One shaft turns both necks of a toy car, and must keep them in step. Positions are measured along it from its middle, rearward positive.

- A loose gear with a 3.15 mm bore spins on it from -16.8 to -6; it is slipped on from the front end.
- A driving gear sits from -31.2 to -17.2 and a cam from 23.9 to 33.9. Neither may be pushed further inward.
- A bevel pinion goes on each end; its blind bore starts at ±34.1 and its floor is at ±42.
- These four have D-shaped bores, 2.94 mm across, with the flat 0.67 mm from the axis. The mouth that goes on first flares at 45° to 3.6 mm. All must point the same way.
- The pinions' hubs run in the bearings, whose middles lie at ±35.7; the shaft itself touches none.
- The driving gear's teeth have their middle at -21.6, 7.5 mm from the axis; the pinions' have theirs at ±40.2, 4.1 mm from it. All mesh on top.
- Worst torque: a neck's clutch slips at 0.3 N m, behind a 9:15 bevel pair, so 0.18 N m.
- Greased, indoors; 200,000 a year.

Drawn 3 mm bar of free-cutting steel already has the right diameter, so the lathe only faces it to 84 mm and chamfers both ends by 0.3 mm to lead into the press fits. Zinc plating keeps rust off.

Two flats, 0.7 mm from the axis, carry the torque into the D bores. They begin at -17.5 and 24.2 and run out to the ends. The steps where they begin are the stops for gear and cam, so no rings or grooves are needed. Each step enters the flared mouth of its bore by 0.3 mm before it meets the flare, where that is 3 mm across. Flats that began level with the parts' faces, at -17.2 and 23.9, would therefore stop both parts 0.3 mm too far in. Both flats face the same side and are milled in one set-up, which keeps the two pinions in step. The middle stays round for the loose gear, which slides over the front flat.

In torsion, even a round bar of 2.2 mm, the thickness left at the flats, would bear only 16 x 180 / (π x 2.2³) = 86 MPa.

Bending is worse. While the front clutch slips, the teeth push the driving gear with 180 / 7.5 = 24 N, and the front pinion the opposite way with 180 / 4.1 = 44 N. The rear bearing then holds (24 x 14.1 + 44 x 4.5) / 71.4 = 7.5 N, which bends the shaft at the gear with 7.5 x 57.3 = 430 N mm. The flatted section's modulus is 1.53 mm³ at its weakest, so it bears 430 / 1.53 = 280 MPa, or √(280² + 3 x 86²) = 320 MPa with the torsion. Drawn bar of this steel yields at a little over 400 MPa, so the shaft holds, but the flats may not be cut deeper.

CAD program (build123d, mm):

```python
"""Twist shaft."""

import functools
import math
from build123d import *

DRAFT = 0.7
SHAFT_D = 3
SHAFT_FLAT = 0.7
SHAFT_HALF = 42
SHAFT_CHAMFER = 0.3
FLAT_Y = (-17.5, 24.2)                                              # shoulders where the two flats begin, 0.3 inside the flared mouths of gear and cam


def slope(degrees):
    return math.tan(math.radians(degrees))


def block(xs, ys, z0, z1, draft=DRAFT):
    """A rib or pocket along z: xs by ys at z0, widening toward z1."""
    grow = 2 * abs(z1 - z0) * slope(draft)
    with BuildPart() as feature:
        with BuildSketch(Plane((sum(xs) / 2, sum(ys) / 2, z1))):
            Rectangle(abs(xs[1] - xs[0]) + grow, abs(ys[1] - ys[0]) + grow)
        extrude(amount=abs(z1 - z0), dir=(0, 0, math.copysign(1, z0 - z1)), taper=draft)
    return feature.part.solid()


def around(middle, size):
    return middle - size / 2, middle + size / 2


@functools.cache
def make_twist_shaft():
    """z runs to the rear, and the flats face +x."""
    with BuildPart() as shaft:
        Cylinder(SHAFT_D / 2, 2 * SHAFT_HALF)
        chamfer(shaft.edges().filter_by(GeomType.CIRCLE), SHAFT_CHAMFER)
        add([block((SHAFT_FLAT, SHAFT_D), around(0, 2 * SHAFT_D), z, math.copysign(SHAFT_HALF + 1, z), 0) for z in FLAT_Y], mode=Mode.SUBTRACT)
    return shaft.part


result = make_twist_shaft()
```
